- Drives the steering of a robot's wheel from a gear motor. Two per robot, 200 a year.
- Datum: the motor's mounting face; heights go up from it.
- Mating gear: module 2, 20°, 96 teeth, 10 mm wide from height 16 to 26, at 120 mm centres.
- Motor shaft: 8 mm, ending at 30. Its 3 mm wide key runs from 8 to 26, and its top is 5.2 mm from the axis.
- The motor hangs under a plate whose top is at 8; the shaft comes up through a 25 mm hole in it. A guard lies above, at 33.
- Load: 5.5 N m, 11.25 N m at peak, both ways, at up to 60 rpm.
- It must not creep along the shaft, and must come off with the motor in place.
- Greased, under the guard.

The centres leave 24 teeth for the pinion: 2 × (96 + 24) / 2 = 120 mm. The teeth are 12 mm wide, from 15 to 27, so they cover the gear by 1 mm at each side. At peak the tooth force is 11.25 / 0.024 = 469 N, which bends a tooth to about 70 MPa over the gear's 10 mm. Plain C45, blackened, is enough without hardening.

Under the teeth is a hub, 22 mm across and 10 long. It dips 3 mm into the plate's 25 mm hole. Its M4 set screw sits at height 10, just above the plate, where a key can reach it. The screw bears on the shaft's key and stops the pinion from creeping.

The blank is turned, then hobbed; the hub is well under the 43 mm root diameter, so the hob runs out freely. The keyway is broached 3 mm wide through the full length. The teeth are thinned by 0.12 mm for backlash.

CAD program (CadQuery, mm):

```python
"""Steering pinion. z = 0 is the hub's lower end, 5 above the motor's mounting face."""

import math
import cadquery as cq

KEYWAY = {6: (2, 1, 12), 8: (3, 1.4, 18)}  # DIN 6885: width, depth in the hub, and the key's length
STEER_MODULE = 2
STEER_PINION = 24
GEAR_T = 10
STEER_SHAFT = 8


def polar(radius, angle):
    return (radius * math.cos(math.radians(angle)), radius * math.sin(math.radians(angle)))


def gear_outline(module, teeth, backlash, z=0):
    """Involute teeth of 20 degrees, the first on +x."""
    pitch = module * teeth / 2
    base, root, tip = pitch * math.cos(math.radians(20)), pitch - 1.25 * module, pitch + module
    involute = lambda r: math.sqrt((r / base) ** 2 - 1) - math.acos(base / r)
    half = lambda r: math.degrees((math.pi * module - 2 * backlash) / (4 * pitch) + involute(pitch) - involute(max(r, base)))
    outline = cq.Workplane("XY", origin=(0, 0, z)).moveTo(*polar(root, -half(root)))
    for k in range(teeth):
        middle = 360 * k / teeth
        rise, fall = [[polar(r, middle + way * half(r)) for r in (root, base, pitch, tip)] for way in (-1, 1)]
        if k > 0:
            outline = outline.lineTo(*rise[0])
        outline = (
            outline.lineTo(*rise[1])
            .threePointArc(rise[2], rise[3])
            .lineTo(*fall[3])
            .threePointArc(fall[2], fall[1])
            .lineTo(*fall[0])
        )
    return outline.close()


module = STEER_MODULE
teeth = STEER_PINION
wide = GEAR_T + 2
hub = 22
hub_length = 10
bore = STEER_SHAFT
screw = 4

gear = gear_outline(module, teeth, 0.06 * module, hub_length).extrude(wide)
shaft = cq.Workplane("XY").circle(bore / 2).extrude(hub_length + wide)
keyway = cq.Workplane("XY").box(
    bore / 2 + KEYWAY[bore][1], KEYWAY[bore][0], hub_length + wide, centered=(False, True, False)
)
# the set screw bears on the key
set_screw = cq.Workplane("YZ", origin=(hub / 2, 0, hub_length / 2)).circle(screw / 2).extrude(-hub / 2)

result = (
    cq.Workplane("XY")
    .circle(hub / 2)
    .extrude(hub_length)
    .union(gear)
    .cut(shaft)
    .cut(keyway)
    .cut(set_screw)
)
```
